Close the underside of a laboratory hotplate's cast housing. Heights run up from the housing's lower edge; y = 0 lies 91 in front of the mouth's rear wall.

- Mouth: x = ±67.5, rear y = 91, front bowed to y = −165, corner radius 6, walls drawing in 1.5°.
- Four M3 bosses end at height 6.5, at (±58.5, 59) and (±58.5, −114.5).
- A rubber foot goes under each: Ø14.5 shoulder, Ø10.2 push-in stem 4 long. It hides the screw and brings up to 150 N.
- Seal: O-ring, Ø2.5 section, squeezed by about a fifth.
- The right wall has a notch at y = −129, about 20 wide. Shut it up to height 6.5, where a switch begins.
- Rear wall: a pry notch, 12 wide and 1.5 high, at x = 0.
- An M4 earth screw on bare metal at (−36, 24).
- A motor, Ø53 at the origin, hangs to height 11.5.
- IP32; 8,000 a year.

Towers, a ledge for the seal and an earthed floor in one piece suit a pressure die casting in A380, powder coated with the earth seat masked. The floor is 2.5 mm thick, with three low ribs across it.

Four towers rise to height 6.5 and meet the bosses, so the screws clamp casting to casting. Each is hollow from below: a Ø9 seat grips the foot's stem, and the screw's head sits inside. Its 2.3 mm top carries 150 N in shear at about 150 / (π × 6.5 × 2.3) = 3.2 MPa, taking the boss as Ø6.5.

An upstand 2.5 high runs 2.03 mm inside the wall and squeezes the O-ring by 19%. It leans with the wall's 1.5°, so the gap stays even.

A tab 6.4 high fills the switch's notch and carries the sealing face across it. At the rear a lug reaches under the wall, so a blade in the notch can lever the lid off. The earth boss is drilled 8.3 deep and leaves 2.2 mm of floor.

The model, in CadQuery:

```python
"""Lid. z = 0 is the bench under the feet, 7.5 below the housing's lower edge."""

from math import radians, sqrt, tan
import cadquery as cq

BASE_Z = 7.5
WALL = 2.5
ROOT_R = 0.6
HALF_W, REAR_Y, CORNER_Y, NOSE_Y = 70, 93.5, -156, -167.5
ROCKER_Y = -129
ROCKER_CUT = (19.2, 13)
LID_EARTH_AT = (-36, 24)
LID_EARTH_Z = 18
FEET = [(x, y) for y in (-114.5, 59) for x in (-58.5, 58.5)]
FOOT_SEAT_D = 9
TOWER_D = 13.4
TOWER_Z = 14
TOWER_FLOOR = 2.3
LID_PLAY = 0.45
SEAL_GAP = 2.1
SEAL_H = 2.5
SEAL_CORNER = 6
PRY_W = 12
LID_HOLES = [((*LID_EARTH_AT, LID_EARTH_Z), 3.3, 8.3, 4, 7)]


def peg(places, d, z0, z1, draft=1.0):
    """Round bosses or core pins, d across at z0, widening toward z1."""
    height = abs(z1 - z0)
    cone = cq.Solid.makeCone(
        d / 2, d / 2 + height * tan(radians(draft)), height, cq.Vector(0, 0, 0), cq.Vector(0, 0, z1 - z0)
    )
    return (
        cq.Workplane("XY", origin=(0, 0, z0))
        .pushPoints(places)
        .eachpoint(lambda loc: cone.moved(loc), useLocalCoordinates=True)
    )


def pad(at, size, r, z0, z1, draft=1.0):
    """A rib, pad or window with round corners, of this size at z0, widening toward z1."""
    grow = abs(z1 - z0) * tan(radians(draft))
    outline = cq.Sketch().rect(size[0] + 2 * grow, size[1] + 2 * grow).vertices().fillet(r + grow).reset()
    return cq.Workplane("XY", origin=(*at, z1)).placeSketch(outline).extrude(z0 - z1, taper=draft)


def bowed(half_w, rear, corner, nose, inset, r):
    """An outline with straight sides and rear and a bowed front."""
    bow = corner - nose
    bow_r = (half_w**2 + bow**2) / (2 * bow)
    w, back, front = half_w - inset, rear - inset, nose + inset
    side = nose + bow_r - sqrt((bow_r - inset) ** 2 - w**2)  # where the inset bow meets the sides
    return (
        cq.Sketch()
        .segment((w, side), (w, back))
        .segment((-w, back))
        .segment((-w, side))
        .arc((-w, side), (0, front), (w, side))
        .assemble()
        .vertices()
        .fillet(r)
        .reset()
    )


def housing_plan(inset, r):
    return bowed(HALF_W, REAR_Y, CORNER_Y, NOSE_Y, inset, r)


def mouth_plan(inset):
    """An outline that keeps one distance from the housing's inner wall, round the corners too."""
    return housing_plan(WALL + inset, SEAL_CORNER - inset)


def root_edges(inset, z):
    """Selects the edges at height z that lie within the housing outline less this inset."""
    return cq.selectors.BoxSelector(
        (-HALF_W + inset, NOSE_Y + inset, z - 0.1),
        (HALF_W - inset, REAR_Y - inset, z + 0.1),
        boundingbox=True,
    )


def lid_casting():
    floor = BASE_Z + WALL
    lid = cq.Workplane("XY", origin=(0, 0, BASE_Z)).placeSketch(mouth_plan(LID_PLAY)).extrude(WALL, taper=1.5)
    rim = cq.Workplane("XY", origin=(0, 0, floor)).placeSketch(mouth_plan(SEAL_GAP)).extrude(SEAL_H, taper=1.5)
    lid = lid.union(rim).edges(root_edges(WALL + SEAL_GAP - 0.8, floor)).fillet(ROOT_R)
    pocket = (
        cq.Workplane("XY", origin=(0, 0, floor + SEAL_H))
        .placeSketch(mouth_plan(SEAL_GAP + 2))
        .extrude(-SEAL_H, taper=5)
    )
    lid = lid.cut(pocket).edges(root_edges(WALL + SEAL_GAP + 1, floor)).fillet(ROOT_R)
    lid = lid.union(peg(FEET, TOWER_D - 0.6, TOWER_Z, floor, 3))
    lid = lid.union(peg([LID_EARTH_AT], 8.2, LID_EARTH_Z, floor, 2))
    for y in (-85, -45, 35):  # stiffening ribs
        lid = lid.union(
            cq.Workplane("XY", origin=(0, y, floor))
            .rect(2 * (HALF_W - WALL - SEAL_GAP - 1), 2.4)
            .extrude(1.8, taper=5)
        )
    for inset, width, height in ((0, ROCKER_CUT[0], TOWER_Z - BASE_Z - 0.1), (1.8, ROCKER_CUT[0] - 1, WALL)):  # a tab shuts the notch under the rocker and carries the seal across
        lid = lid.union(
            cq.Workplane("XY", origin=(HALF_W - inset - (WALL + 0.2) / 2, ROCKER_Y, BASE_Z))
            .rect(WALL + 0.2, width)
            .extrude(height, taper=2)
        )
    lid = lid.union(pad((0, REAR_Y - 4), (PRY_W, 7.5), 1.5, BASE_Z - 2, BASE_Z, 5))  # pry lug
    lid = lid.cut(peg(FEET, FOOT_SEAT_D, TOWER_Z - TOWER_FLOOR, BASE_Z, 3))
    lid = lid.cut(peg(FEET, 3.4, TOWER_Z, TOWER_Z - TOWER_FLOOR, 5))
    return lid


piece = lid_casting()
for mouth, d, depth, tap, tapped in LID_HOLES:
    piece = piece.cut(cq.Workplane("XY", origin=mouth).circle(d / 2).extrude(-depth))
    if tap:
        piece = piece.cut(cq.Workplane("XY", origin=mouth).circle(tap / 2).extrude(-tapped))

result = piece
```
